- The front half of a painting arm's upright column. A rear half meets it in the column's middle plane and is welded to it.
- Datum: centre of the column's lower end. It stands on a 12 mm foot plate, 70 deep and 106 wide, carried by two legs that lie 42 to 52 mm either side of the middle.
- Upper end: 770 mm up, welded to a steel block 50 deep and 76 wide.
- On the front face sits a terminal box, 112 tall and 68 wide, centred 101 up. Its screws go into a 6 mm pad, 90 tall and 36 wide, that is welded to the face under it. Two leads, 4 and 5 mm thick, run from its top into the column. An earth lead needs an M4 screw beside the box.
- Load on the whole column: 440 N·m fore and aft at 478 up, and 850 N·m of twist.
- Keep it light: it moves with the arm. Five a year.

Twist decides the form. An open channel would be far too soft, but two halves welded to a closed box carry 850 N·m at about 49 MPa of shear at the narrow end, with 2.5 mm walls. Bending adds about 40 MPa at 478 up.

Each half is a channel 25 deep, so the seams run down the middle of the sides, where fore-and-aft bending causes no stress. The width tapers from 98 to 76. At the foot the side walls stand right over the legs, and at the top they match the block.

The blank is cut on the laser and folded twice, with a 2.5 inside radius. Mild steel folds and welds easily. An 18 mm hole, 235 up and 20 to one side, leaves room for a grommet round both leads above the box. The M4 earth thread is 147 up and 38 to the other side, just clear of the box. Its hole ends about 2 mm from the fold, too near to stay round in the press, so it is drilled and tapped after folding.

CAD program (CadQuery, mm):

```python
"""Column front."""

import cadquery as cq

FOOT_Z = 83
FOOT_T = 12
COLUMN_W, COLUMN_D, COLUMN_T, COLUMN_Z = (98, 76), 50, 2.5, (FOOT_Z + FOOT_T, 865)
LEAD_IN = (-20, 330)
BOND_SCREW = (38, 242)                         # beside the box; it takes the column's earth lead


def channel_section(width, leg, z, t):
    """Half of a box section: the web faces +x, the two legs end at x = 0."""
    return (
        cq.Workplane("XY", origin=(0, 0, z))
        .moveTo(0, width / 2)
        .lineTo(leg - 2 * t, width / 2)
        .tangentArcPoint((2 * t, -2 * t))
        .lineTo(leg, -width / 2 + 2 * t)
        .tangentArcPoint((-2 * t, -2 * t))
        .lineTo(0, -width / 2)
        .lineTo(0, -width / 2 + t)
        .lineTo(leg - 2 * t, -width / 2 + t)
        .tangentArcPoint((t, t))
        .lineTo(leg - t, width / 2 - 2 * t)
        .tangentArcPoint((-t, t))
        .lineTo(0, width / 2 - t)
        .close()
        .val()
    )


def column_sections():
    heights = (0, COLUMN_Z[1] - COLUMN_Z[0])
    return [channel_section(w, COLUMN_D / 2, z, COLUMN_T) for w, z in zip(COLUMN_W, heights)]


def drilled(point, d):
    """A hole through the web, from its outer face."""
    return (
        cq.Workplane("YZ", origin=(COLUMN_D / 2, 0, 0))
        .center(point[0], point[1] - COLUMN_Z[0])
        .circle(d / 2)
        .extrude(-COLUMN_T)
    )


front = (
    cq.Workplane(obj=cq.Solid.makeLoft(column_sections(), True))
    .cut(drilled(LEAD_IN, 18))
    .cut(drilled(BOND_SCREW, 4))
)

result = front
```
